This part carries a servo's motor, potentiometer and lower gear supports inside a metal shell. Datum: output axis, and the shell's seat at z = 0.

- Shell room: 37.3 × 17.3 mm, x = -28.65 to 8.65. Below the seat, beside the motor, it is open only from x = -10.15 to 8.45 and 16.9 mm wide, with screw bosses in the corners beyond x = 4.2, y = ±5.6. A gasket round it at z = 3.5 to 4.6 needs backing.
- Output cover: clamps the corners at z = 4.6. Its four columns reach 3.35 mm in from the room's walls and hold the deck sideways; a 2 mm case screw runs through each, at x = -27.5 and 7.5, y = ±7.5.
- Motor, x = -20, from below: 6 mm nose, 1 mm high; two M1.6 screws at y = ±5.5. Its 3.5 mm pinion reaches z = 3.9.
- First wheel: 15.6 mm across, x = -11, z = 2.9 to 3.7, meshing with that pinion.
- Bushes, 4.5 mm across, 2.4 mm long: flange seats at x = -11, z = 2.6, and x = -20, z = 7.5. A turning cup, 7.2 mm inside and 14.7 mm outside, surrounds the latter.
- Bearing 11 × 3 mm on the output axis, from z = -0.5; up to 235 N at stall.
- Potentiometer: 5 mm nose; ears at z = -5.6, screws at y = ±6.7.

50,000 a year.

One bush must sit directly above the turning motor pinion. A round bridge, 6.6 mm across, carries it and clears the cup by 0.3 mm all round. The first wheel reaches the pinion through a window in the bridge's side. That window runs down through the plate, so the mould's core can rise through it and no slide is needed.

With this many seats, a moulding is the cheapest way to 50,000 a year. Glass-filled nylon gives the stiffness, with a 1.5 mm plate on ribs 1.1 mm high.

The window also opens the motor's seat on one side, so two crush ribs press the nose against the closed side. The bearing seat has six crush ribs, and eight more centre the 37.1 × 17.1 mm outline in the shell. They take up moulding scatter that plain fits would turn into play.

The well for the first wheel is 2.3 mm longer than the wheel needs, so the wheel can be lowered beside the bridge and slid under it. The frame backs most of the gasket, and its corners are cut down to z = 4.6 for the cover.

CAD program (CadQuery, mm):

```python
"""Gear deck. The shell's seat, the brief's z = 0, is at Z = 2.5 here."""

import math
import cadquery as cq

CASE_L = 40
CASE_W = 20
CASE_X = -10  # middle of the case
SHELL_TOP = 7
COVER_RIM = SHELL_TOP + 0.1  # the output cover lands on the deck and clamps it; a fine seam stays open to the shell
WALL = 1.35
ROOM_L = CASE_L - 2 * WALL
ROOM_W = CASE_W - 2 * WALL
DRAFT, LEAD_IN = 0.5, 0.3
CORNERS = [(CASE_X + x, y) for x in (-17.5, 17.5) for y in (-7.5, 7.5)]
CORNER_BOSS_R = 2.2
CORNER_HOLE = 2.3
CORNER_INSET = CASE_W / 2 - CORNERS[1][1]
COLUMN = CORNER_INSET + CORNER_BOSS_R  # how far the output cover's screw columns reach in from each corner of the case
POCKET_R = 2.5
SLIP, CRUSH_RIB_D, CRUSH = 0.1, 0.8, 0.04  # the deck has play in the shell, and crush ribs take it up
INSERT_L, INSERT_W = ROOM_L - 2 * SLIP, ROOM_W - 2 * SLIP
SIDE_RIBS_X, END_RIB_Y = (-25.15, 3), 5.15
KEY_PLAY = 0.02  # the deck's corners fit the output cover's columns, and pass the gears' reaction to them
SHIFT = 0.45
MOTOR_X, CENTRE_X = -20, -11
WHEEL_1 = (0.3, 51, -SHIFT, 0)  # module, teeth, shift, topping; shift and topping in modules
WHEEL_2 = (0.3, 48, -SHIFT, 0)
GEAR_GAP = 0.25  # between a wheel's tips and the walls round it
BUSH_D = 4.5
BUSH_L = 2.4
BUSH_PRESS = 0.05
BUSH_BOSS_D = 7
LOWER_D, LOWER_OUTER, LOWER_Z = 11, 9.2, 2  # the lower bearing; outer: the ring's diameter toward the balls
SEAT_PLAY, SEAT_CRUSH, RING_RELIEF = 0.04, 0.09, 0.3  # the outer rings are pressed onto ribs in their seats
DECK_SEAT, DECK_UNDER, DECK_TOP, FRAME_TOP, BEARING_FLOOR = 2.5, 3.6, 5.1, 8.1, 0.5
RIB = 1
OUTPUT_WELL_D, SLIDE_IN = 14.2, 2.3  # the first gear is lowered so far off its place, and slid under the bridge
FRAME_GAP = 7  # beside the first wheel, where the frame would be too thin to fill
MOTOR_NOSE_D = 6
MOTOR_NOSE = 1
NOSE_PLAY, NOSE_RIB_X = 0.02, 1  # the nose's seat; its two crush ribs begin so far from the motor's axis, toward the first wheel
MOTOR_SCREWS = [(MOTOR_X, y) for y in (-5.5, 5.5)]
MOTOR_SCREW_SEAT = DECK_TOP - 0.3
BRIDGE_D, BRIDGE_Z, PINION_HOLE = 6.6, (6.8, 10), 4.1
POT_H = 4
POT_FACE = 0.4
POT_EAR = 0.5
POT_NOSE_D = 5
POT_BACK = POT_FACE - POT_H
POT_SCREWS = [(0, y) for y in (-6.7, 6.7)]


def tip_d(gear):
    module, teeth, shift, topping = gear
    return module * (teeth + 2 + 2 * (shift - topping))


def placed(body, places):
    """Copies of a body at each place."""
    copies = [body.moved(cq.Location((x, y, 0))) for x, y in places]
    return cq.Workplane(obj=cq.Compound.makeCompound(copies))


def rounds(places, d, z0, z1, draft=0):
    """Round bosses or holes, d across at z0, that narrow toward z1 by their draft."""
    height = abs(z1 - z0)
    base, way = cq.Vector(0, 0, z0), cq.Vector(0, 0, math.copysign(1, z1 - z0))
    if draft:
        end_r = d / 2 - height * math.tan(math.radians(draft))
        body = cq.Solid.makeCone(d / 2, end_r, height, base, way)
    else:
        body = cq.Solid.makeCylinder(d / 2, height, base, way)
    return placed(body, places)


def lead_in(places, d, z, size=LEAD_IN):
    """A 45 degree chamfer at the mouth of a hole; size is negative where the hole runs down from z."""
    return rounds(places, d + 2 * abs(size), z, z + size, 45)


def blocks(places, length, width, z0, z1, radius=0, draft=0):
    """Ribs, pads or pockets of that size at z0, that narrow toward z1 by their draft."""
    pad = cq.Sketch().rect(length, width)
    if radius:
        pad = pad.vertices().fillet(radius)
    body = cq.Workplane("XY", origin=(0, 0, z0)).placeSketch(pad).extrude(z1 - z0, taper=draft)
    return placed(body.val(), places)


def corner_places(reach, size):
    """Middles of four squares of that size that reach so far into the case's corners."""
    return [(CASE_X + x * (CASE_L / 2 - reach + size / 2), y * (CASE_W / 2 - reach + size / 2)) for x in (-1, 1) for y in (-1, 1)]


def crush_ribs(z0, z1):
    """Eight half-round ribs that centre an insert in the shell; they taper toward z1, the end that goes in first."""
    inset, knee = CRUSH_RIB_D / 2 - CRUSH, z1 - math.copysign(2 * LEAD_IN, z1 - z0)
    places = [(x, y * (ROOM_W / 2 - inset)) for x in SIDE_RIBS_X for y in (-1, 1)]
    places += [(CASE_X + x * (ROOM_L / 2 - inset), y * END_RIB_Y) for x in (-1, 1) for y in (-1, 1)]
    return rounds(places, CRUSH_RIB_D, z0, knee).union(rounds(places, CRUSH_RIB_D, knee, (knee + z1) / 2, 35))


def bearing_seat(d, outer, mouth, floor):
    """A seat with six crush ribs and a lead-in; its floor touches the outer ring only."""
    way = math.copysign(1, floor - mouth)
    ribs = (
        cq.Workplane("XY", origin=(0, 0, mouth))
        .polarArray(d / 2, 30, 360, 6)
        .rect(1, 1.2)
        .extrude(floor - mouth)
    )
    return (
        rounds([(0, 0)], d + SEAT_PLAY, mouth, floor)
        .cut(ribs)
        .union(rounds([(0, 0)], d - SEAT_CRUSH, mouth, floor))
        .union(lead_in([(0, 0)], d - SEAT_CRUSH, mouth, way * LEAD_IN))
        .union(rounds([(0, 0)], outer, floor, floor + way * RING_RELIEF))
    )


def bush_seats(places, mouth, depth):
    """Holes for bushes, with a lead-in; depth is negative where they run down from the mouth."""
    return rounds(places, BUSH_D - BUSH_PRESS, mouth, mouth + depth).union(
        lead_in(places, BUSH_D - BUSH_PRESS, mouth, math.copysign(0.2, depth))
    )


def deck_window():
    """What the core leaves open under the bridge: the way of the motor pinion and the first wheel."""
    z0, z1 = DECK_SEAT, BRIDGE_Z[0]
    return (
        rounds([(MOTOR_X, 0)], BRIDGE_D + 0.1, z0, z1)
        .intersect(rounds([(CENTRE_X, 0)], tip_d(WHEEL_1) + 2 * GEAR_GAP, z0, z1))
        .union(rounds([(MOTOR_X, 0)], PINION_HOLE, z0, z1))
    )


def nose_seat():
    """The window opens this seat toward the first wheel; a crush rib at each end presses the motor's nose against the closed side."""
    z0, z1 = DECK_SEAT, DECK_SEAT + MOTOR_NOSE + 0.1
    rib_x = MOTOR_X + NOSE_RIB_X + MOTOR_NOSE_D / 2
    return (
        rounds([(MOTOR_X, 0)], MOTOR_NOSE_D + NOSE_PLAY, z0, z1)
        .cut(blocks([(rib_x, 0)], MOTOR_NOSE_D, MOTOR_NOSE_D, z0, z1))
        .union(rounds([(MOTOR_X, 0)], MOTOR_NOSE_D - SEAT_CRUSH, z0, z1))
    )


def deck_well():
    """The room inside the deck's frame, in which the first two wheels run."""
    well = rounds([(0, 0)], OUTPUT_WELL_D, DECK_TOP, FRAME_TOP, -DRAFT)
    for x in (CENTRE_X, CENTRE_X + SLIDE_IN):  # both ends of the slide; the gap in the frame opens the rest
        well = well.union(rounds([(x, 0)], tip_d(WHEEL_1) + 0.4, DECK_TOP, FRAME_TOP, -DRAFT))
    return well.union(rounds([(MOTOR_X, 0)], tip_d(WHEEL_2) + 2 * GEAR_GAP, DECK_TOP, FRAME_TOP, -DRAFT))


def deck_hollow():
    """The underside between the skirt and the corner pads, which stand on the shell."""
    return blocks([(CASE_X, 0)], INSERT_L - 2 * RIB, INSERT_W - 2 * RIB, DECK_SEAT, DECK_UNDER, draft=DRAFT).cut(
        blocks(corner_places(COLUMN, 8), 8, 8, DECK_SEAT, DECK_UNDER, CORNER_BOSS_R, -DRAFT)
    )


post_end = POT_BACK + POT_EAR

# plate and frame: the frame backs the gasket, and its corners are keyed to the cover's columns
deck = (
    blocks([(CASE_X, 0)], INSERT_L, INSERT_W, DECK_TOP, DECK_SEAT, POCKET_R, DRAFT)
    .union(blocks([(CASE_X, 0)], INSERT_L, INSERT_W, DECK_TOP, FRAME_TOP, POCKET_R, DRAFT))
    .cut(blocks(corner_places(COLUMN + KEY_PLAY, 8), 8, 8, COVER_RIM, FRAME_TOP, CORNER_BOSS_R, -DRAFT))
    .faces(">Z").edges().chamfer(LEAD_IN)
    .faces("<Z").edges().chamfer(LEAD_IN)
    .union(crush_ribs(DECK_TOP, DECK_SEAT))
    .cut(blocks(corner_places(CORNER_INSET + CORNER_HOLE / 2, 6), 6, 6, DECK_SEAT, COVER_RIM, CORNER_HOLE / 2))
    .cut(deck_well())
    .cut(blocks([(CENTRE_X + SLIDE_IN / 2, 0)], FRAME_GAP, CASE_W, DECK_TOP, FRAME_TOP, draft=-DRAFT))
    .cut(deck_hollow())
)

# underside: seats of the motor, the centre bush and the lower bearing, ribs, and the potentiometer's posts
deck = (
    deck.union(rounds([(MOTOR_X, 0)], MOTOR_NOSE_D + 2.8, DECK_UNDER, DECK_SEAT, DRAFT))
    .union(blocks([(MOTOR_X, 0)], 4, INSERT_W - RIB, DECK_UNDER, DECK_SEAT, draft=DRAFT))
    .union(rounds([(CENTRE_X, 0)], BUSH_BOSS_D, DECK_UNDER, DECK_SEAT, DRAFT))
    .union(rounds([(0, 0)], LOWER_D + 2 * WALL, DECK_UNDER, BEARING_FLOOR, DRAFT))
    .union(blocks([(CASE_X, 0)], INSERT_L - RIB, 2 * RIB, DECK_UNDER, DECK_SEAT, draft=DRAFT))
    .union(blocks([(CENTRE_X, 0)], RIB, INSERT_W - RIB, DECK_UNDER, DECK_SEAT, draft=DRAFT))
    .union(rounds(POT_SCREWS, 3.3, DECK_UNDER, post_end, DRAFT))
)

# bridge over the motor pinion, which carries the second gear's bush
deck = (
    deck.union(rounds([(MOTOR_X, 0)], BRIDGE_D, DECK_TOP, BRIDGE_Z[1], DRAFT))
    .cut(deck_window())
    .cut(bush_seats([(MOTOR_X, 0)], BRIDGE_Z[1], -BUSH_L - 0.1))
)

# holes; the potentiometer has play, and centres itself on the output gear before it is screwed down
deck = (
    deck.cut(nose_seat())
    .cut(lead_in([(MOTOR_X, 0)], MOTOR_NOSE_D - SEAT_CRUSH, DECK_SEAT))
    .cut(rounds(MOTOR_SCREWS, 1.8, DECK_SEAT, DECK_TOP))
    .cut(rounds(MOTOR_SCREWS, 3.5, DECK_TOP, MOTOR_SCREW_SEAT))
    .cut(bush_seats([(CENTRE_X, 0)], DECK_TOP, DECK_SEAT - DECK_TOP))
    .cut(bearing_seat(LOWER_D, LOWER_OUTER, DECK_TOP, LOWER_Z))
    .cut(rounds([(0, 0)], POT_NOSE_D + 0.2, BEARING_FLOOR, LOWER_Z))
    .cut(lead_in([(0, 0)], POT_NOSE_D + 0.2, BEARING_FLOOR))
    .cut(rounds(POT_SCREWS, 1.3, post_end, LOWER_Z - RING_RELIEF))
)

result = deck
```
